- Joins a left and a right lever, so that both sides of a mower deck rise together even if one actuator does all the work.
- It turns on a fixed 20 mm axle between two chassis plates, which stand 413.6 mm apart once bolted up.
- A flanged plastic bush goes into each end: 23 mm outside, 20 mm deep, with a flange 30 mm across and 1.5 mm thick that faces the plate.
- The levers are 6 mm steel plates, their middles 161 mm each side of the centre. Their hubs are 44 mm across.
- Worst torque from lever to lever: 121 N m. Each bush carries up to 3.4 kN, when the lowered deck is driven against a stump.
- Swing: 36°, a few times an hour, in dust and wet clippings.
- 600 are needed a year.

Bending sets the section. Each lever stands 34 mm inboard of its bush's middle, so 3.4 kN gives 116 N m. A 28 mm tube with a 22 mm bore then sees 116,000 / 1,334 = 87 MPa. The torque adds 121,000 / 2,668 = 45 MPa of shear and twists the tube by less than 1°, which the deck doesn't notice. The 28 mm outside also leaves 8 mm of plate round it in a 44 mm lever hub.

The bore stays 1 mm clear of the axle all round, so only the bushes bear. Their seats are bored to 22.96 mm for a press fit and 22 mm deep, 2 mm more than the bush. They start outboard of the levers, where the tube carries no torque and little bending, so the thinner wall there does no harm.

The tube is 410 mm long. With two 1.5 mm flanges that makes 413 mm and leaves 0.6 mm of end play. It is S235, because the levers are welded on, and the lathe only faces and bores it.

CAD program (FreeCAD, mm):

```python
"""Lift tube."""

import FreeCAD as App
import Part
from FreeCAD import Vector

LIFT_TUBE_D = 28
LIFT_TUBE_BORE = 22
LIFT_TUBE_L = 410
BUSH_D = 23
BUSH_L = 20


def turned(points):
    """A half section, as (radius, z), to revolve about Z."""
    corners = [Vector(x, 0, z) for x, z in points]
    return Part.Face(Part.makePolygon(corners + corners[:1]))


r, bore, seat, half = LIFT_TUBE_D / 2, LIFT_TUBE_BORE / 2, (BUSH_D - 0.04) / 2, LIFT_TUBE_L / 2
end = [(bore, half - BUSH_L - 2), (seat, half - BUSH_L - 2), (seat, half - 0.5), (seat + 0.5, half), (r, half)]
section = turned(end + [(x, -z) for x, z in end[::-1]])
tube = section.revolve(Vector(0, 0, 0), Vector(0, 0, 1), 360)

result = tube
Part.show(result)
```
